Eyebrow over a toy robot's left eye, as seen from the front.

- Looks: a bar about 25 mm long, centred 9 mm above the seat, its inner end raised by 4 to 5°.
- Neighbour: the ABS head has an upright slot, 6.85 mm wide and 4.5 deep front to back at its top; each side leans out by 0.1 mm toward its foot. Datum: the seat round the slot's upper mouth. The slot is 9.6 mm long and opens below into the head, where its edge can be hooked.
- It is pushed in from above by hand and never comes out again.
- Load: 90 N, upward or toward the rear, on the bar.
- 60,000 a year.

The rearward pull sizes the stem. At the seat, 90 N has a lever of 9 mm, so a solid stem of 6.8 × 4.4 mm sees 810/21.9 = 37 MPa. That is close to what ABS bears and needs a test, but the slot allows no more.

For the upward pull the stem ends in two prongs, 2 mm thick, with barbs of 0.45 mm that hook under the slot. The slot's lean leaves each about 0.31 mm of hold: together 2.8 mm², or 33 MPa, and cement in the slot helps. Going in, each prong bends 0.43 mm over 7.15 mm of length: 1.5 × 2 × 0.43/7.15² = 2.5% strain, once. Shoulders stop the stem on the seat with 0.05 mm of play at the barbs.

The prongs alone would be too weak for the rearward pull. The slot bears on the stem at its mouth and its foot, so where the stem splits, 2.5 mm under the seat, 810 × 7.1/9.6 = 599 N mm is left. On two sections of 2 × 4.4 mm that would be 599/12.9 = 46 MPa, and ABS commonly bears 40 to 45. So a middle tongue stands between the prongs, 1.6 mm wide and as deep as the stem, down to the slot's foot and 0.6 mm clear of each prong. That gives 599/18.1 = 33 MPa, and the prongs can still bend their 0.43 mm.

The barbs lie in the outline seen from the front, so the mould opens without a slide. The bar is 25.5 × 8.2 mm with softened edges. The round boss on its front is hollow behind, against a sink mark.

The part in FreeCAD (millimetres):

```python
"""Left brow, seen from the front: y points up, z forward. The origin is at the back, on the round boss's axis, 4.6 above the seat."""

import FreeCAD as App
import Part
from FreeCAD import Vector
from math import radians, tan

DRAFT = 0.6  # degrees, on the stem
BROW_Z = 29.2
BROW_W = 25.5
BROW_H = 8.2
BROW_T = 3.2
BROW_TILT = 4.5
BROW_SEAT, BROW_CATCH, BROW_TANG, BROW_DEPTH, BROW_PRONG, BROW_BARB = 24.6, 15, 6.8, 4.4, 2, 0.45
BROW_TONGUE = 1.6  # between the prongs, which need 0.43 on each side of it to bend
UP = Vector(0, 0, 1)


def rounded(w, h, r, z):
    """A rectangle with round corners, centred on the z axis."""
    x, y = w / 2 - r, h / 2 - r
    arcs = [Part.makeCircle(r, Vector(cx, cy, z), UP, a, a + 90)
            for cx, cy, a in ((x, y, 0), (-x, y, 90), (-x, -y, 180), (x, -y, 270))]
    edges = []
    for i, arc in enumerate(arcs):
        following = arcs[(i + 1) % 4]
        edges += [arc, Part.makeLine(arc.Vertexes[-1].Point, following.Vertexes[0].Point)]
    return Part.Wire(edges)


def drafted(points, height, draft):
    """A counterclockwise polygon raised along z and narrowing; its square inner corners open into cones."""
    inset = height * tan(radians(draft))
    rise = UP * height
    base = [Vector(x, y, 0) for x, y in points]
    n = len(base)
    inward = [UP.cross(base[(i + 1) % n] - base[i]).normalize() for i in range(n)]
    faces, arcs, arrive, leave = [], [], [], []
    for i, p in enumerate(base):
        a, b = inward[i - 1], inward[i]
        if a.cross(b).z < 0:
            start, end = p + a * inset + rise, p + b * inset + rise
            middle = p + (a + b).normalize() * inset + rise
            arcs.append(Part.Arc(start, middle, end).toShape())
            faces.append(Part.makeLine(p, end).revolve(p, UP, 90))
        else:
            start = end = p + (a + b) * (inset / (1 + a.dot(b))) + rise
            arcs.append(None)
        arrive.append(start)
        leave.append(end)
    top = []
    for i in range(n):
        j = (i + 1) % n
        if arcs[i]:
            top.append(arcs[i])
        top.append(Part.makeLine(leave[i], arrive[j]))
        faces.append(Part.Face(Part.makePolygon([base[i], base[j], arrive[j], leave[i], base[i]])))
    faces.append(Part.Face(Part.makePolygon(base + [base[0]])))
    faces.append(Part.Face(Part.Wire(top)))
    return Part.Solid(Part.Shell(faces))


def cone(r1, r2, z1, z2, edge=0):
    """A cone along z, with an edge radius at its top if given."""
    shape = Part.makeCone(r1, r2, z2 - z1, Vector(0, 0, z1))
    if edge:
        shape = shape.makeFillet(edge, [e for e in shape.Edges if e.CenterOfMass.z > z2 - 0.01])
    return shape


side = -1

seat, catch, half = BROW_SEAT - BROW_Z, BROW_CATCH - BROW_Z - 0.05, BROW_TANG / 2

thick = BROW_T + 0.4
inset = thick * tan(radians(1))
brow = Part.makeLoft([rounded(BROW_W, BROW_H, 1.2, 0),
                      rounded(BROW_W - 2 * inset, BROW_H - 2 * inset, 1.2 - inset, thick)], True, True)
brow = brow.makeFillet(0.7, [e for e in brow.Edges if e.CenterOfMass.z > thick - 0.01])
brow.rotate(Vector(0, 0, 0), UP, -side * BROW_TILT)
brow.translate(Vector(0, 4.4, 0))

# stem, two barbed prongs and a middle tongue that shares the rearward pull
right = [(BROW_TONGUE / 2, catch), (BROW_TONGUE / 2, seat - 2.5), (half - BROW_PRONG, seat - 2.5),
         (half - BROW_PRONG, catch - 2.4), (half - 0.4, catch - 2.4), (half + BROW_BARB, catch - 0.3),
         (half + BROW_BARB, catch), (half, catch), (half, seat), (half + 0.5, seat), (half + 0.5, 0)]
stem = drafted(right + [(-x, y) for x, y in reversed(right)], BROW_DEPTH, DRAFT)

boss = cone(4.2, 4.1, 0, 5.4, 0.8).fuse(cone(2.7, 2.4, 5.4, 6.1, 0.3))
bore = cone(2.2 + 3.9 * tan(radians(2)), 2.2, 0, 3.9)

result = brow.fuse(stem).fuse(boss).removeSplitter().cut(bore)
Part.show(result)
```
